- Carries one finger of an air gripper and slides 8 mm outward (+X). 4,000 a year.
- Datum: guide floor, below the inner end of the finger pad, jaw closed. The gripper's axis is at X -15.
- Guide: greased, hard-anodised aluminium T-slot, 24 wide and 11 high, mouth 12.4 with its lips chamfered 0.5 on the underside, from X 4 to the rim at X 28. The body's front is at height 18.
- Cover plate: underside at height 16.5, notch 12.6 wide ending at X -1.5.
- Driver: a steel wedge moving 11.27 along the gripper's axis. Its face leans inward at 36° to that axis and crosses the floor at X 2.9. It pulls with lips 4.35 thick, 6 apart, with a slot 5 high and at least 12.5 wide behind them.
- Finger: two M5 screws 17 apart along X, a 6 mm key midway.
- Load: 602 N outward or 644 N inward, at height 52.

Nearly every face slides, locates or is tapped, so the jaw is milled from square C45 bar. Foot and nose are induction hardened against the wedge, the foot is ground, and phosphate holds the grease.

The foot is 23.92 wide, which gives 0.08 mm of play. Its inner end is cut at 36° as the pushing face. Above that face a 20° skid leads each shoulder under the slot's roof, so a tilted jaw does not dig in.

For the return stroke the nose has a 4.5 mm groove on each side. That leaves a neck 5 wide between the wedge's lips and a hook 12 wide and 4.5 thick behind them. Groove roots are R0.5.

The nose is 16 high and passes 0.5 under the cover. The rib, 12 wide, rises to 22, so fingers clear the body by 4. Its 28 mm length leaves 5.5 beyond each screw.

CAD program (CadQuery, mm):

```python
"""Jaw. Origin: on the guide's floor, under the rib's inner end. The jaw opens toward +X."""

import math
import cadquery as cq

EDGE = 0.3  # broken edge
LEAD = 0.5  # lead-in chamfer
DRILL_POINT = 140
TAP_DRILL = {3: 2.5, 5: 4.2, 6: 5.1, 8: 6.8}
THREAD_MOUTH = 0.1  # countersink beyond a thread's radius
GUIDE_PLAY = 0.08  # jaw guides; the coats take 0.03 of it
RAMP = 36  # wedge angle from the axis; greased, it gives the rated grip both ways
SLOPE = math.tan(math.radians(RAMP))
GUIDE_W = 24
GUIDE_H = 11
JAW_GAP, JAW_L, JAW_H, RIB_W = 30, 28, 22, 12
FOOT_W, FOOT_CHAMFER = GUIDE_W - GUIDE_PLAY, 1
SOLE, SHOULDER = GUIDE_PLAY / 2, GUIDE_H - GUIDE_PLAY / 2  # the foot's faces above the slot's floor
ROOT_FILLET = 0.5  # at the roots of rib and nose, and in the hook's grooves
TIP_FILLET, TIP_RUN = 0.5, 3.5  # every tip of the wedge is rounded; its cut runs out so far past it
SKID_DROP, SKID_ANGLE = 0.6, 20  # each shoulder begins with a skid that rides under the roof
KEY_W, KEY_DEPTH = 6, 3  # H9 slot that locates a finger
FINGER_M, FINGER_PITCH = 5, 17
FINGER_XS = [(JAW_L - FINGER_PITCH) / 2, (JAW_L + FINGER_PITCH) / 2]
FINGER_THREAD, FINGER_DRILLED = 10, 12
NOSE_L, NOSE_H, NECK_W = 14, 16, 5  # the hook under the plate
RAMP_X = 18  # where the pushing ramp meets the slot's floor
HOOK_GROOVE, HOOK_T = 4.5, 4.5  # square to the ramp


def point_length(d):
    """Length of a drill's point."""
    return d / 2 / math.tan(math.radians(DRILL_POINT / 2))


def ramp_x(z, inward=0):
    """Distance from the axis, at z above the guide's floor, of a face that lies so far inward of the jaw's pushing ramp."""
    return RAMP_X - z * SLOPE - inward / math.cos(math.radians(RAMP))


def ramp_plane(x, z, side=1):
    """A plane square to the ramp through x and z; its Y points out of the cam, toward the jaw."""
    return cq.Plane(origin=(side * x, 0, z), xDir=(0, -side, 0), normal=(-side * SLOPE, 0, 1))


def on_ramp(z, inward=0):
    """X and Z of the same place, from the jaw's origin."""
    return ramp_x(z, inward) - JAW_GAP / 2, z


def wedge_lines():
    """Side view of the jaw's wedge, before its tips are rounded: the foot's ramp and skid, the nose's ramp, and the hook."""
    start, (wing_x, wing_z), (nose_x, _), (heel_x, _) = on_ramp(-TIP_RUN), on_ramp(SHOULDER - SKID_DROP), on_ramp(NOSE_H), on_ramp(SOLE, HOOK_GROOVE)
    tip_z = SOLE + (heel_x + NOSE_L) / SLOPE
    foot = [start, (wing_x, wing_z), (wing_x + TIP_RUN, wing_z + TIP_RUN * math.tan(math.radians(SKID_ANGLE)))]
    nose = [start, (nose_x, NOSE_H), (nose_x + TIP_RUN, NOSE_H)]
    hook = [(-NOSE_L, tip_z - TIP_RUN), (-NOSE_L, tip_z), (heel_x, SOLE), (heel_x - TIP_RUN, SOLE)]
    return foot, nose, hook


def side_cut(outline, tips, y):
    """A cut from the -Y side that ends at -y, with the given tips of its outline rounded."""
    return (
        cq.Workplane("XZ", origin=(0, -y, 0))
        .polyline(outline)
        .close()
        .extrude(FOOT_W)
        .edges("|Y")
        .filter(lambda e: any(math.dist((e.Center().x, e.Center().z), tip) < 0.001 for tip in tips))
        .fillet(TIP_FILLET)
    )


def tapped_hole(m, thread, drilled, mouth=THREAD_MOUTH):
    """What countersink, tap and drill take out below z = 0."""
    r, core = m / 2, TAP_DRILL[m] / 2
    return (
        cq.Workplane("XZ")
        .polyline([(0, 0), (0, -drilled - point_length(2 * core)), (core, -drilled), (core, -thread), (r, -thread),
                   (r, -mouth), (r + mouth, 0)])
        .close()
        .revolve(360, (0, 0), (0, 1))
    )


finger_hole = tapped_hole(FINGER_M, FINGER_THREAD, FINGER_DRILLED)
foot, nose, hook = wedge_lines()
beyond = -NOSE_L - TIP_RUN

# foot and rib
rib = (
    cq.Workplane("XY")
    .box(NOSE_L + JAW_L, RIB_W, JAW_H - SOLE, centered=(False, True, False))
    .translate((-NOSE_L, 0, SOLE))
)
jaw = (
    cq.Workplane("XY")
    .box(NOSE_L + JAW_L, FOOT_W, SHOULDER - SOLE, centered=(False, True, False))
    .translate((-NOSE_L, 0, SOLE))
    .edges("|X")
    .chamfer(FOOT_CHAMFER)
    .union(rib)
    .edges("|X")
    .filter(lambda e: math.dist((abs(e.Center().y), e.Center().z), (RIB_W / 2, SHOULDER)) < 0.001)
    .fillet(ROOT_FILLET)
)

# the nose passes under the plate
over_nose = (
    cq.Workplane("XZ")
    .center(-NOSE_L, NOSE_H + JAW_H / 2)
    .rect(2 * NOSE_L, JAW_H)
    .extrude(RIB_W, both=True)
    .edges("|Y")
    .fillet(ROOT_FILLET)
)
key_slot = (
    cq.Workplane("XY")
    .box(KEY_W, RIB_W, KEY_DEPTH, centered=(True, True, False))
    .translate((JAW_L / 2, 0, JAW_H - KEY_DEPTH))
)
jaw = jaw.cut(over_nose).cut(key_slot).faces(">Z").edges().chamfer(EDGE)

# groove for the cam's lip
groove = (
    side_cut(
        [*nose, (nose[-1][0], JAW_H), (beyond, JAW_H), (beyond, hook[0][1]), *hook, (hook[-1][0], -TIP_RUN)],
        (nose[1], hook[1], hook[2]),
        NECK_W / 2,
    )
    .faces(">Y")
    .edges()
    .fillet(ROOT_FILLET)
)
# the foot ends in the pushing ramp and the skid
wing = side_cut([*foot, (beyond, foot[-1][1]), (beyond, -TIP_RUN)], (foot[1],), RIB_W / 2)
wedge = groove.union(wing)  # what is cut from each side
jaw = jaw.cut(wedge).cut(wedge.mirror("XZ"))

# drawn square to the slope
lead_ins = (  # lead-ins of the foot's flanks
    cq.Workplane(ramp_plane(*on_ramp(0)))
    .pushPoints([(-FOOT_W / 2, 0), (FOOT_W / 2, 0)])
    .polygon(4, 2 * LEAD)
    .extrude(JAW_L, both=True)
)
hook_back = (  # the hook's back clears the floor of the cam's slot
    cq.Workplane(ramp_plane(*on_ramp(0)))
    .center(0, -HOOK_GROOVE - 2 * HOOK_T)
    .rect(FOOT_W, 2 * HOOK_T)
    .extrude(JAW_L, both=True)
)
jaw = jaw.cut(lead_ins).cut(hook_back)

for x in FINGER_XS:
    jaw = jaw.cut(finger_hole.translate((x, 0, JAW_H)))

result = jaw
```
